Crews change this drone's battery on site, in gloves and without tools. The drawer carries the pack out through the tail and closes the belly. Datum: lower deck top at the body centre, y forward, z up, in mm.

- Pack: 48 wide, 113 long, 34.6 high, 450 g, length varying slightly; front at y 14, top at z -6. A 15.5 x 8 plug projects from its front at z -16. As the drawer closes, the plug enters a fixed XT60 socket through a funnel in a wall at y 16.2.
- Guides: walls 52.6 apart, with grooves 57.2 across their floors, from z -11 to -7.7, ending at y 14.6.
- Catch: a window 24 wide in the 1.2 thick deck, rear edge at y -126.7.
- Belly opening: 58.6 wide, from the tail to y 18.6. The outer surface follows the body 1.3 proud of it.
- It must not open in flight, or snag on landing.
- 50 a year.

The drawer joins a tray, two rails, a catch and a curved piece of belly. Sintered PA12 makes them as one, and is springy enough for the catch.

The tray leaves 0.8 mm each side of the pack. Behind it there is 3.5 mm for a foam pad, which takes up the varying length. A notch in the front wall centres the plug. The rails are 3 mm thick with 0.3 mm of play, and taper at the front to find their grooves.

The catch is a tongue 16 mm wide and 1.5 mm thick, with a barb that rises 1.2 mm into the deck's window. Its end turns down to form a flush button in the tail. A thumb pressing the button forward curls the tongue down, at an estimated 13 N. When the drawer is pushed shut, the deck forces the barb down 1.2 mm and so the button, farther out on the tongue, about 2 mm. The gap under the button is therefore 3 mm; with 1.5 mm it would land on the belly's edge before the barb is clear. Fingers pull in a pocket 50 mm wide under the tail, so no handle stands out. Two gloved fingers need about 45 mm; a pocket of 30 mm would take only one, a poor hold against the grip of the plug in its socket. Windows in the tray's sides save mass, and three ribs carry the pack above the curved belly.

CAD program (FreeCAD, mm):

```python
"""Battery drawer. The belly's spine, with the tray for the pack, two rails, and a tongue that catches in the lower plate.
A thumb presses the flush button in with about 13 N, which curls the tongue down, and two gloved fingers pull in the pocket under the tail."""

import FreeCAD as App
import Part
from FreeCAD import Vector

PLAN = [(0, -136), (18, -135.5), (33, -131), (50, -116), (74, -91), (94, -65), (110, -34), (116, 0),
        (113, 30), (105, 52), (94, 65), (81, 68), (66, 62), (50, 55.5), (28, 52.5), (0, 52)]
CROWN_Y, CROWN_H = 5, 50
BACK_FULLNESS, BELLY_FULLNESS = 3.3, 3  # powers of the superellipses above and below the seam
SKIN_STEPS = (0.12, 0.25, 0.38, 0.5, 0.61, 0.71, 0.8, 0.875, 0.935, 0.978, 0.997)
WALL = 1
SPINE_W, SPINE_END, SPINE_PROUD, SEAM_GAP = 58, 18, 1.3, 0.3
TAIL_SEAM_Z, TAIL_SEAM_DEPTH = (-9.5, -8.5), 0.6  # a shallow groove across the tail, on both sides of the button
PLATE_T = 1.2
PACK_W, PACK_Y, PACK_Z, PACK_PLAY = 48, (-99, 14), (-40.6, -6), 0.8
PAD_FITTED = 3.5
TRAY_WALL = 1.2
RAIL_Z = (-11, -8)
RAIL_OUT = 2.3
TRAY_X, TRAY_Y = PACK_W / 2 + PACK_PLAY + TRAY_WALL, (PACK_Y[0] - PAD_FITTED - TRAY_WALL, PACK_Y[1] + TRAY_WALL)
LATCH_W, LATCH_Z, LATCH_Y, LATCH_STEM, BARB = 16, (-3.3, -1.8), -126.5, 4, 1.2
BUTTON_Z, BUTTON_GAP, BUTTON_DROP = -18, 0.6, 3  # the button drops about 2 when the deck forces the barb down
FINGER_W, FINGER_Y, FINGER_Z = 50, -122, -17  # a pocket under the tail for two gloved fingers, 16 deep at the wall that is pulled
BAY_Y = (-95, 21)
PLUG_W = 15.5
PLUG_H = 8
PLUG_Z = -16
PLUG_PLAY = 0.15
FUNNEL = 1.5


def both(half):
    return (-half, half)


def slab(x, y, z):
    """A box between three pairs of limits."""
    return Part.makeBox(*(abs(b - a) for a, b in (x, y, z)), Vector(min(x), min(y), min(z)))


def mirrored(half):
    """A closed outline from its half at +x."""
    return half + [(-x, y) for x, y in reversed(half) if x]


def polygon(points):
    return Part.Face(Part.makePolygon(points + points[:1]))


def closed_spline(points):
    curve = Part.BSplineCurve()
    curve.interpolate(Points=points, PeriodicFlag=True)
    return Part.Wire([curve.toShape()])


def extrude_both(face, height):
    """A face extruded by the height both up and down."""
    return face.extrude(Vector(0, 0, height)).fuse(face.extrude(Vector(0, 0, -height)))


def unified(shape):
    """The shape with its split faces and edges joined."""
    tool = Part.ShapeUpgrade.UnifySameDomain(shape)
    tool.build()
    return tool.shape()


def plan_points(grow):
    points = [Vector(x, y, 0) for x, y in mirrored(PLAN)]
    ways = [((p - a).normalize() + (b - p).normalize()).normalize() for a, p, b in zip(points[-1:] + points, points, points[1:] + points[:1])]
    return [p + Vector(way.y, -way.x, 0) * grow for p, way in zip(points, ways)]


def plan_face(grow):
    return Part.Face(closed_spline(plan_points(grow)))


def skin(grow=0.0):
    """The body's cushion shape, grown or shrunk all round."""
    belly = [(s, -(1 - s ** BELLY_FULLNESS) ** (1 / BELLY_FULLNESS)) for s in SKIN_STEPS]
    back = [(s, (1 - s ** BACK_FULLNESS) ** (1 / BACK_FULLNESS)) for s in reversed(SKIN_STEPS)]
    crown, points = Vector(0, CROWN_Y, 0), plan_points(grow)
    sections = [[crown + (p - crown) * s + Vector(0, 0, h * (CROWN_H + grow)) for p in points] for s, h in belly + [(1, 0)] + back]
    return Part.makeLoft([closed_spline(section) for section in sections], True, False, False, 8)


pocket_x, pocket_y = both(TRAY_X - TRAY_WALL), (TRAY_Y[0] + TRAY_WALL, PACK_Y[1])
tail, under, stem = PLAN[0][1] - SPINE_PROUD, -CROWN_H - 5, pocket_y[0] - LATCH_STEM
notch, slot = PLUG_W / 2 + PLUG_PLAY, LATCH_W / 2 + BUTTON_GAP
mid_skin = skin(SPINE_PROUD - WALL / 2)

# the band that runs round the tail and under the belly
spine = skin(SPINE_PROUD).common(slab(both(SPINE_W / 2), (PLAN[0][1] - 5, SPINE_END), (under, -SEAM_GAP)))
spine = spine.cut(skin(SPINE_PROUD - WALL))

tray = slab(both(TRAY_X), TRAY_Y, (under, RAIL_Z[1]))
tray = tray.makeChamfer(TRAY_WALL, [e for e in tray.Edges if e.BoundBox.ZLength > 1 and e.BoundBox.YMin > TRAY_Y[1] - 0.1])
tray = tray.cut(slab(pocket_x, pocket_y, (under, 0)))
pieces = [slab(pocket_x, (y - TRAY_WALL / 2, y + TRAY_WALL / 2), (under, PACK_Z[0])) for y in (-70, -35, 0)]
pieces.append(slab(both(FINGER_W / 2 + TRAY_WALL), (FINGER_Y - TRAY_WALL, TRAY_Y[0]), (under, FINGER_Z + TRAY_WALL)))
for side in (-1, 1):
    rail = [(TRAY_X, BAY_Y[0]), (TRAY_X + RAIL_OUT, BAY_Y[0]), (TRAY_X + RAIL_OUT, PACK_Y[1] - 2 * RAIL_OUT), (TRAY_X, PACK_Y[1])]
    pieces.append(polygon([Vector(side * x, y, RAIL_Z[0]) for x, y in rail]).extrude(Vector(0, 0, RAIL_Z[1] - RAIL_Z[0])))
tray = tray.multiFuse(pieces).removeSplitter()
for y in (-80, -44, -8):
    window = slab(both(TRAY_X), (y - 14, y + 14), (-26 - 10.5, -26 + 10.5))
    tray = tray.cut(window.makeFillet(5, [e for e in window.Edges if e.BoundBox.XLength > 1]))
# this notch centres the plug
outline = mirrored([(notch, PLUG_Z - PLUG_H / 2 - 1), (notch, PLUG_Z + PLUG_H / 2), (notch + FUNNEL, RAIL_Z[1])])
tray = tray.cut(polygon([Vector(x, PACK_Y[1], z) for x, z in outline]).extrude(Vector(0, TRAY_WALL, 0)))
tray = tray.common(mid_skin)

profile = [(pocket_y[0], FINGER_Z), (pocket_y[0], LATCH_Z[1]), (LATCH_Y + 5.5, LATCH_Z[1]), (LATCH_Y + 1, BARB - PLATE_T), (LATCH_Y, BARB - PLATE_T),
           (LATCH_Y, LATCH_Z[1]), (tail, LATCH_Z[1]), (tail, BUTTON_Z), (tail + 3.5, BUTTON_Z), (tail + 4.5, LATCH_Z[0]),
           (stem - 1, LATCH_Z[0]), (stem, LATCH_Z[0] - 1), (stem, FINGER_Z)]
latch = polygon([Vector(-LATCH_W / 2, y, z) for y, z in profile]).extrude(Vector(LATCH_W, 0, 0))
latch = latch.common(mid_skin)


def seam(grow):
    return plan_face(grow).translated(Vector(0, 0, sum(TAIL_SEAM_Z) / 2))


floor = SPINE_PROUD - 0.3 - TAIL_SEAM_DEPTH
seam_rib = extrude_both(seam(floor + 0.1), 1.5).cut(extrude_both(seam(floor - WALL), 2))
seam_rib = seam_rib.common(slab(both(SPINE_W / 2), (tail, FINGER_Y), both(CROWN_H)))

groove = slab(both(SPINE_W), (tail - 1, FINGER_Y), TAIL_SEAM_Z)
groove = groove.cut(extrude_both(seam(floor), 2))
groove = groove.cut(slab(both(LATCH_W / 2), (tail - 1, FINGER_Y), TAIL_SEAM_Z))

part = spine.fuse(seam_rib).cut(groove)
for side in (-1, 1):
    part = part.cut(slab((side * LATCH_W / 2, side * slot), (tail - 1, tail + 8), (BUTTON_Z, 0)))
part = part.cut(slab(both(slot), (tail - 1, tail + 8), (BUTTON_Z - BUTTON_DROP, BUTTON_Z)))
part = part.fuse(tray).fuse(latch)
finger = slab(both(FINGER_W / 2), (FINGER_Y, TRAY_Y[0]), (FINGER_Z + under, FINGER_Z))
part = part.cut(finger.makeFillet(3, [e for e in finger.Edges if e.BoundBox.ZLength > 1]))

result = unified(part)
Part.show(result)
```
